- Turning carrier of a steered drive wheel: it joins the steering bearing above to the gear housing below.
- Datum: steering axis and top face; x along the axle.
- Bearing ring on top: 124 to 177 mm diameter, eight M8 from above and two 6 mm dowels, all on 147 mm.
- Housing threads below: M10 at (-17, ±51) and (25.5, ±51), M8 at (76, ±57.5); 6 mm dowels at (40, ±59).
- Steering reducer below, 165 mm out at -131°: 40 mm pilot, four M5 on 52 mm.
- Encoder below, 165 mm out at +131°: 25 mm pilot, two M3 on 47 mm, angle adjustable. Its cover: four M6 on 67 mm.
- Two limit switches on top, from 160 mm out at ±160°, 16 mm high; rollers at mid-height, 3.5 mm above the datum.
- Eight cables come down through the ring.
- Gear room in the housing, open on top from x = 47 to 67 and y = -57 to 57: the carrier closes it on a gasket, a whole sheet without an opening.
- Two grease nipples under the bearing ring, 80 mm out at ±124°, greased from below through 16 mm holes.
- Two switch cams on the bearing's fixed outer ring: their four M3 screws, 120.7 mm out, are reached from below through one 9 mm hole, steered under each in turn.
- M4 threads for the switches: two each, 7 mm behind the front and 20 mm apart.
- M4 threads for what hangs below: socket bracket at (-89, ±51), cable clamp at (-50, ±39), cable saddle at (-137, ±12.5), cable clips at (±35, 139). A like pair at (±35, -139) stays free.
- Loads: 9,810 N upward, 728 Nm tilting, 2.1 kN at the reducer's shaft.
- 600 a year.

Everything here is a flat joint, so the carrier is one 10 mm plate of S355. A laser cuts the outline; seats and dowel holes are milled in one set-up, which keeps gear centres and bearing true to each other.

The outline is a 160 mm radius disc with 45 mm lobes round the reducer and encoder, and an ear under each switch. The housing screws' heads reach under the bearing ring, so they are countersunk 0.4 mm below the face. The M10 ones still leave 3.9 mm of straight hole. The ring's M8 screws thread into the plate itself.

The switch rollers must sit 3.5 mm above the face with 8 mm of body below them, so the switches lie on a shelf milled 4.5 mm down. Two curved slots of 60° let the encoder turn for setting. A 29 × 56 mm window passes the cables. One housing dowel fits a round hole and the other a slot, so position scatter can't jam them.

The part in FreeCAD (millimetres):

```python
"""Plate, z from its underside: the brief's datum, the top face, lies at z = 10."""

from math import acos, atan2, cos, degrees, hypot, radians, sin, tan
import FreeCAD as App
import Part
from FreeCAD import Vector


def polar(radius, angle, centre=(0, 0)):
    return (centre[0] + radius * cos(radians(angle)), centre[1] + radius * sin(radians(angle)))


def bolt_circle(diameter, count, start=0, centre=(0, 0)):
    return [polar(diameter / 2, start + k * 360 / count, centre) for k in range(count)]


CLEARANCE = {3: 3.4, 4: 4.5, 5: 5.5, 6: 6.6, 8: 9, 10: 11}  # ISO 273
COUNTERBORE = {4: 8, 5: 10, 6: 11, 8: 14}
SUNK_HEAD = 2.24
DOWEL_FLOAT = 0.6  # a dowel that only clocks a piece stands in a slot, so much longer than wide, whose width is held to +-0.02
SLIP = 0.02
HEAD_SINK = 0.4
PLATE_T = 10
RING_TEETH = dict(module=3, teeth=88, shift=0, backlash=0.15)
PINION_TEETH = dict(module=3, teeth=22, shift=0, backlash=0.15)
STEER_CENTRES = RING_TEETH["module"] * (RING_TEETH["teeth"] + PINION_TEETH["teeth"]) / 2
PINION_ANGLE, SENSOR_ANGLE = -131, 131
PINION_AT, SENSOR_AT = polar(STEER_CENTRES, PINION_ANGLE), polar(STEER_CENTRES, SENSOR_ANGLE)
RING_SCREWS = bolt_circle(147, 8)
RING_DOWEL_ANGLE, DOWEL_DEPTH = 112.5, 7.5
RING_DOWELS = bolt_circle(147, 2, RING_DOWEL_ANGLE)
NIPPLE_R = 80
NIPPLE_ANGLES = (124, -124)
NIPPLE_ACCESS_D = 16
NIPPLES = [polar(NIPPLE_R, angle) for angle in NIPPLE_ANGLES]
SWITCH_ANGLE = 160
SWITCH_R = 160
SWITCH_HOLES = [(7, -10), (7, 10)]
CAM_HOLES = [(119, -20), (119, 20)]
CAM_ACCESS, CAM_ACCESS_D = polar(hypot(*CAM_HOLES[0]), -60), 9  # steered under each cam screw in turn
PLATE_R, LOBE_R, EAR_R, EAR_AT = 160, 45, 33, (-165, 67)
NOTCH_X, NOTCH_R = -144, 17
SHELF_T, SHELF_X, SHELF_ANGLE, SHELF_R = 5.5, -121, 30, 9
WINDOW_AT, WINDOW, WINDOW_R = (-31, 0), (29, 56), 4
HOOD_SCREWS = [(x, y) for x in (-17, 25.5) for y in (-51, 51)]
WALL_SCREWS, PLATE_DOWELS = [(76, -57.5), (76, 57.5)], [(40, -59), (40, 59)]
PLATE_DOWEL_ANGLE = 90  # of the line through both dowels
CLIP_HOLES, SADDLE_HOLES = [(x, y) for y in (139, -139) for x in (35, -35)], [(-137, -12.5), (-137, 12.5)]
REDUCER_PILOT, REDUCER_PCD, REDUCER_SINK = 40, 52, 5.5  # output face of a 60 mm planetary reducer
CUP_PCD, CUP_TURN, CUP_SINK = 67, SENSOR_ANGLE + 45, 6.3
SENSOR_PILOT, SENSOR_PCD = 25, 47
SLOT_MIDDLE, SLOT_SPAN, SLOT_W, SLOT_DEPTH = 142, 60, 6.6, 6
BRACKET_SCREWS = [(-89, -51), (-89, 51)]
LOOM_SCREWS = [(-50, -39), (-50, 39)]


def turned_by(points, angle, shift=0):
    """Points moved out along x, then turned about the origin."""
    return [polar(hypot(x + shift, y), angle + degrees(atan2(y, x + shift))) for x, y in points]


SWITCH_SCREWS = [p for side in (1, -1) for p in turned_by(SWITCH_HOLES, side * SWITCH_ANGLE, SWITCH_R)]


def line(a, b):
    return Part.makeLine(Vector(a[0], a[1], 0), Vector(b[0], b[1], 0))


def arc(centre, radius, start, end):
    points = [polar(radius, angle, centre) for angle in (start, (start + end) / 2, end)]
    return Part.Arc(*[Vector(x, y, 0) for x, y in points]).toShape()


def prism(edges, start, end):
    """The closed outline, its edges in order at z = 0, as a solid from start to end."""
    face = Part.Face(Part.Wire(edges))
    return face.extrude(Vector(0, 0, end - start)).translated(Vector(0, 0, start))


def above(points, z):
    """Places on a face that looks along +z."""
    return [Vector(x, y, z) for x, y in points]


def holes(places, diameter, depth):
    return [Part.makeCylinder(diameter / 2, depth, place - Vector(0, 0, depth)) for place in places]


def reamed(places, size, depth):
    """Blind H7 holes, drilled a little deeper."""
    return holes(places, size, depth) + holes(places, size - 0.2, depth + 0.6)


def dowel_slot(at, angle, size, start, end):
    """Its flanks fit a dowel; its length, which lies at that angle, takes up the scatter of the dowel's place."""
    radius = size / 2 + SLIP
    a, b = polar(DOWEL_FLOAT / 2, angle, at), polar(DOWEL_FLOAT / 2, angle + 180, at)
    return prism([
        arc(a, radius, angle - 90, angle + 90),
        line(polar(radius, angle + 90, a), polar(radius, angle + 90, b)),
        arc(b, radius, angle + 90, angle + 270),
        line(polar(radius, angle - 90, b), polar(radius, angle - 90, a)),
    ], start, end)


def counterbored(places, size, sink, depth):
    return holes(places, CLEARANCE[size], depth) + holes(places, COUNTERBORE[size], sink)


def countersunk(places, size, depth, sink=0):
    mouth = size * SUNK_HEAD / 2 + sink
    cones = [Part.makeCone(0, mouth, mouth, place - Vector(0, 0, mouth)) for place in places]
    return holes(places, CLEARANCE[size], depth) + cones


def arc_slot(centre, radius, middle, span, width, start, end):
    """A slot with round ends, bent about the centre."""
    first, last = middle - span / 2, middle + span / 2
    return prism([
        arc(centre, radius + width / 2, first, last),
        arc(polar(radius, last, centre), width / 2, last, last + 180),
        arc(centre, radius - width / 2, last, first),
        arc(polar(radius, first, centre), width / 2, first + 180, first + 360),
    ], start, end)


def plate_outline():
    """A disc, two lobes and two ears, joined by tangents, with a notch between the ears."""
    def tangent(a, ra, b, rb):
        return degrees(atan2(b[1] - a[1], b[0] - a[0]) - acos((ra - rb) / hypot(b[0] - a[0], b[1] - a[1]))) % 360

    first, second = tangent((0, 0), PLATE_R, SENSOR_AT, LOBE_R), tangent(SENSOR_AT, LOBE_R, EAR_AT, EAR_R)
    notch_y = EAR_AT[1] - EAR_R
    side = [
        line(polar(PLATE_R, first), polar(LOBE_R, first, SENSOR_AT)),
        arc(SENSOR_AT, LOBE_R, first, second),
        line(polar(LOBE_R, second, SENSOR_AT), polar(EAR_R, second, EAR_AT)),
        arc(EAR_AT, EAR_R, second, 270),
        line((EAR_AT[0], notch_y), (NOTCH_X - NOTCH_R, notch_y)),
        arc((NOTCH_X - NOTCH_R, notch_y - NOTCH_R), NOTCH_R, 90, 0),
    ]
    other_side = [edge.mirror(Vector(0, 0, 0), Vector(0, 1, 0)) for edge in reversed(side)]
    disc = arc((0, 0), PLATE_R, -first, first)
    notch = line((NOTCH_X, notch_y - NOTCH_R), (NOTCH_X, NOTCH_R - notch_y))
    return [disc] + side + [notch] + other_side


def window():
    corner = Vector(WINDOW_AT[0] - WINDOW[0] / 2, WINDOW_AT[1] - WINDOW[1] / 2, 0)
    box = Part.makeBox(WINDOW[0], WINDOW[1], PLATE_T, corner)
    return box.makeFillet(WINDOW_R, [e for e in box.Edges if abs(e.Length - PLATE_T) < 1e-3])


def shelf():
    """The lowered sector on which the switches lie."""
    far, slope = EAR_AT[0] - EAR_R - SHELF_R, tan(radians(SHELF_ANGLE))
    corners = [(far, far * slope), (SHELF_X, SHELF_X * slope), (SHELF_X, -SHELF_X * slope), (far, -far * slope)]
    sector = prism([line(a, b) for a, b in zip(corners, corners[1:] + corners[:1])], SHELF_T, SHELF_T + PLATE_T)
    upright = [e for e in sector.Edges if abs(e.Length - PLATE_T) < 1e-3 and abs(e.CenterOfMass.x - SHELF_X) < 1e-3]
    return sector.makeFillet(SHELF_R, upright)


plate = prism(plate_outline(), 0, PLATE_T)
cuts = [window(), shelf()]
cuts += holes(above(RING_SCREWS, PLATE_T), 8, PLATE_T)
cuts += reamed(above(RING_DOWELS, PLATE_T), 6, DOWEL_DEPTH)
cuts += holes(above(PLATE_DOWELS[:1], PLATE_T), 6, PLATE_T)
cuts.append(dowel_slot(PLATE_DOWELS[1], PLATE_DOWEL_ANGLE, 6, 0, PLATE_T))
cuts += holes(above([CAM_ACCESS], PLATE_T), CAM_ACCESS_D, PLATE_T)
cuts += holes(above(NIPPLES, PLATE_T), NIPPLE_ACCESS_D, PLATE_T)
cuts += holes(above(SWITCH_SCREWS + CLIP_HOLES + SADDLE_HOLES + BRACKET_SCREWS + LOOM_SCREWS, PLATE_T), 4, PLATE_T)
cuts += countersunk(above(HOOD_SCREWS, PLATE_T), 10, PLATE_T, HEAD_SINK)
cuts += countersunk(above(WALL_SCREWS, PLATE_T), 8, PLATE_T, HEAD_SINK)
cuts += holes(above([PINION_AT], PLATE_T), REDUCER_PILOT, PLATE_T)
cuts += counterbored(above(bolt_circle(REDUCER_PCD, 4, 0, PINION_AT), PLATE_T), 5, REDUCER_SINK, PLATE_T)
cuts += holes(above([SENSOR_AT], PLATE_T), SENSOR_PILOT, PLATE_T)
cuts += counterbored(above(bolt_circle(CUP_PCD, 4, CUP_TURN, SENSOR_AT), PLATE_T), 6, CUP_SINK, PLATE_T)
for width, depth in ((SLOT_W, SLOT_DEPTH), (CLEARANCE[3], PLATE_T)):
    for middle in (SLOT_MIDDLE, SLOT_MIDDLE + 180):
        cuts.append(arc_slot(SENSOR_AT, SENSOR_PCD / 2, middle, SLOT_SPAN, width, PLATE_T - depth, PLATE_T))

for tool in cuts:
    plate = plate.cut(tool)

result = plate
Part.show(result)
```
